The moving bridge of a pipetting robot needs a bracket at its left end that sets it on a rail block and takes the belt's pull. 1,500 a year.

Coordinates: back from the bridge's front, up from its underside, out from its end face. The end face is 66 deep and 76 high.

- Bridge: M5 threads 11 back, 7 and 46 up; 3 mm pins 18 back at the same heights, the upper one a diamond pin that takes up error in their spacing.
- Rail block: top 84.5 up, centred at 0 back, 23.5 out, M3 threads on 25 x 25. The bridge must be adjustable between its rails.
- Belt clamp: stands on top at 0 back, 24 out, with M3 threads from below, 6.5 to either side.
- A cable bracket takes M3 screws 6 and 16 back, 71 up. A flat cable 21 wide passes through, 38 back, 27 up.

At the end of travel a fixed bracket, 10 to 18 out, comes within 30 of the bridge's front. Loads: 50 N down, 63 N along the rail.

Two flat faces at right angles call for a bent angle. I use 3 mm DC01, laser-cut, bent once and drilled afterwards, so that both legs' holes stay true to each other. Powder coat follows, with the reamed holes and the M3 threads plugged, as its film would keep the pins out.

The upright leg covers the bridge's 66 mm depth. It has two 5.5 mm holes for the screws and two reamed holes for the pins, which keep the bridge from turning. A 30 x 30 mm window lets the cable through, and two M3 threads hold its bracket.

The foot reaches from 28 mm behind the bridge's front to 18 ahead, so it clears the fixed bracket. Its four holes for the rail block are 4 mm for M3 screws, which gives the adjustment. The clamp's two screws are countersunk from below, because the rail block lies there.

Only 28 mm of bend joins the legs. There 50 N at 22 mm gives 1,100 / 42 = 26 MPa, far below yield.

The model, in build123d:

```python
"""Left hanger. The bridge's front is at x = 0, with back towards -x; its end face is at y = -262, with out towards -y; its underside is at z = 492."""

from collections import namedtuple
from build123d import *

LEFT, RIGHT = SIDES = (-1, 1)
Y = Vector(0, 1, 0)
Z = Vector(0, 0, 1)
PITCH = {2: 0.4, 2.5: 0.45, 3: 0.5, 4: 0.7, 5: 0.8, 6: 1, 8: 1.25}
CLEAR = {2: 2.4, 3: 3.4, 4: 4.5, 5: 5.5}
DOWEL_D = 3
DOWEL_FIT = 0.02
BRIDGE_X = 158
WIDTH = 624
PLATE = 3
OUTER_Y = WIDTH / 2
SHELF_Z = 560
SEAT_H = 0.5  # the milled land under a rail
Rail = namedtuple("Rail", "width height pitch sink block_w block_l steel_l block_h gap along across")
RAIL_15 = Rail(15, 10, 40, 4.5, 32, 58.8, 43.4, 16, 4, 25, 25)
Y_RAIL_Y = 285.5
Y_BLOCK_X = BRIDGE_X
Y_RAIL_Z = SHELF_Z + SEAT_H
HANGER_Z = Y_RAIL_Z + RAIL_15.block_h + PLATE
CLAMP_SCREW = 6.5
Y_BELT_Y = 286
BRIDGE_HALF = 262
BRIDGE_Z = (492, 568)
BRIDGE_DEPTH = 66
MOTOR_DECK_Z = 546
BRIDGE_PORTS, BRIDGE_DOWELS = [(-11, 499), (-11, 538)], [(-18, 499), (-18, 538)]
HANGER_FOOT_X, HANGER_WINDOW = (-28, 18), (-38, 519, 30, 30)
RIBBON_SCREWS = [(-16, 563), (-6, 563)]
Bore = namedtuple("Bore", "at along d depth tap thread sink blind ream", defaults=(0, 0, 0, False, False))
Fold = namedtuple("Fold", "plane points t r")  # the middle line of a bent sheet, its thickness and inner radius


def through(d, point, along, depth, **more):
    return Bore(Vector(point), along, d, depth, **more)


def sunk(m, point, along, depth):
    """For an ISO 10642 screw."""
    return through(CLEAR[m], point, along, depth, sink=2.24 * m)


def tapped(m, point, along, depth):
    return through(m - PITCH[m], point, along, depth, tap=m, thread=depth)


def dowel_hole(point, along, depth, tight=False, **more):
    return through(DOWEL_D + (-DOWEL_FIT if tight else DOWEL_FIT), point, along, depth, ream=True, sink=DOWEL_D + 0.6, **more)


def mid(span):
    return (span[0] + span[1]) / 2


def size(span):
    return abs(span[1] - span[0])


def both(half):
    return (-half, half)


def grid(a, b):
    return [(u, v) for u in both(a / 2) for v in both(b / 2)]


def block(xs, ys, zs, mode=Mode.ADD):
    with Locations((mid(xs), mid(ys), mid(zs))):
        Box(size(xs), size(ys), size(zs), mode=mode)


def drill(holes):
    tools = []
    for h in holes:
        mouth = Plane(origin=h.at, z_dir=h.along)
        if h.depth > h.thread:
            tools.append(Solid.make_cylinder(h.d / 2, h.depth, mouth))
        if h.tap:
            tools.append(Solid.make_cylinder(h.tap / 2, h.thread, mouth))
        if h.sink:
            tools.append(Solid.make_cone(h.sink / 2, 0, h.sink / 2, mouth))
        if h.blind:
            tools.append(Solid.make_cone(h.d / 2, 0, 0.3 * h.d, mouth.offset(h.depth)))
    add(tools, mode=Mode.SUBTRACT)


def folded(fold, span):
    """A bent sheet, drawn out along its bends."""
    with BuildSketch(fold.plane.offset(span[0])) as section:
        with BuildLine():
            FilletPolyline(*fold.points, radius=fold.r + fold.t / 2)
        trace(line_width=fold.t)
    extrude(section.sketch, amount=size(span), dir=fold.plane.z_dir)


def hanger_fold(side):
    y, z = side * (BRIDGE_HALF + PLATE / 2), HANGER_Z - PLATE / 2
    return Fold(Plane.YZ, [(y, BRIDGE_Z[0]), (y, z), (side * (Y_RAIL_Y + RAIL_15.block_w / 2), z)], PLATE, 2)


def hanger_holes(side):
    x0, face = Y_BLOCK_X - BRIDGE_X, side * (BRIDGE_HALF + PLATE)
    holes = [through(4, (x0 + x, side * Y_RAIL_Y + y, HANGER_Z), -Z, PLATE) for x, y in grid(RAIL_15.along, RAIL_15.across)]  # wide, so that the bridge can be set between its rails
    holes += [sunk(3, (x0, side * Y_BELT_Y + y, HANGER_Z - PLATE), Z, PLATE) for y in both(CLAMP_SCREW)]
    holes += [through(CLEAR[5], (x, face, z), Y * -side, PLATE) for x, z in BRIDGE_PORTS]
    holes += [dowel_hole((x, side * BRIDGE_HALF, z), Y * side, PLATE) for x, z in BRIDGE_DOWELS]
    return holes + [tapped(3, (x, face, z), Y, PLATE) for x, z in RIBBON_SCREWS if side == LEFT]


side = LEFT

rear, front = HANGER_FOOT_X
with BuildPart() as angle:
    folded(hanger_fold(side), (-BRIDGE_DEPTH, front))
    block((-BRIDGE_DEPTH, rear), (0, side * OUTER_Y), (MOTOR_DECK_Z, HANGER_Z), Mode.SUBTRACT)
    block((0, front), (0, side * (Y_RAIL_Y - RAIL_15.block_w / 2)), (0, HANGER_Z), Mode.SUBTRACT)
    if side == LEFT:
        with BuildSketch(Plane.XZ.offset(BRIDGE_HALF)):  # way for the ribbon
            with Locations(HANGER_WINDOW[:2]):
                RectangleRounded(*HANGER_WINDOW[2:], 3)
        extrude(amount=PLATE, mode=Mode.SUBTRACT)
    drill(hanger_holes(side))

result = angle.part
```
